A small safety lever inside a breaker's mechanism blocks the closing release while the breaker is already closed. It needs a pivot, standing behind the mechanism's front plate. Distances run rearward from the plate's front face.

- The plate is 5 mm thick, with a reamed 10 mm hole. Nothing may stand out in front of it.
- The lever is 4 mm thick with a 10 mm hole, and lies between 33 and 37 mm. It must swing a few degrees freely and stay at that depth.
- If someone pulls hard on the hand lever while closing is blocked, up to 100 N presses sideways on the pivot.
- Dry gas inside, no relubrication; 1,200 a year.

The pivot is a cantilever: 100 N acts at 35 mm, which is 30 mm behind the plate, so the root sees 3 N m. Even on a bare 10 mm section that is 31 MPa, little for C45. Stiffness and squareness matter more, so the stretch between plate and lever is 18 mm thick. Its front shoulder seats on the plate and its rear shoulder locates the lever.

Everything is round and on one axis, so it is turned from bar in a single piece. The front spigot is 10.04 mm, a press fit in the reamed hole, and 5 mm long, so it ends flush with the plate.

The lever's journal is 9.96 mm across and 4.4 mm long up to the clip groove, which leaves the 4 mm lever free to turn without wandering. The groove is 8 mm across, for an E-clip.

The part in FreeCAD (millimetres):

```python
"""Interlock post.

z = 0 is the front plate's front face and z points forward, so the brief's distances are negative here.
PLATE_GAP and LOCK_DEPTH count forward from the inner face of the mechanism's rear plate.
"""

import FreeCAD as App
import Part
from FreeCAD import Vector

PIN_D = 10
RUN, PRESS = 0.04, 0.04  # running clearance, off the shaft; interference
PLATE_T = 5
PLATE_GAP = 90
FACE = PLATE_GAP + PLATE_T
LOCK_DEPTH = 58
LOCK_T = 4


def turn(*points):
    """Revolves (radius, z) points about z."""
    outline = [Vector(r, 0, z) for r, z in points]
    profile = Part.Face(Part.makePolygon(outline + outline[:1]))
    return profile.revolve(Vector(0, 0, 0), Vector(0, 0, 1), 360)


def shaft(start, *steps, edge):
    """A stepped round from z = start; each step is (diameter, the z at which it ends)."""
    points, z = [], start
    for d, end in steps:
        points += [(d / 2, z), (d / 2, end)]
        z = end
    first, last = points[0][0], points[-1][0]
    points = [(first - edge, start), (first, start + edge), *points[1:-1], (last, z - edge), (last - edge, z)]
    return turn((0, start), *points, (0, z))


face = LOCK_DEPTH + LOCK_T - FACE
t = LOCK_T
spigot = PIN_D + PRESS

back = face - t - 0.2
result = shaft(
    back - 3,
    (PIN_D - RUN, back - 1.05),
    (8, back),
    (PIN_D - RUN, face + 0.2),
    (18, -PLATE_T),
    (spigot, 0),
    edge=0.5,
)
Part.show(result)
```
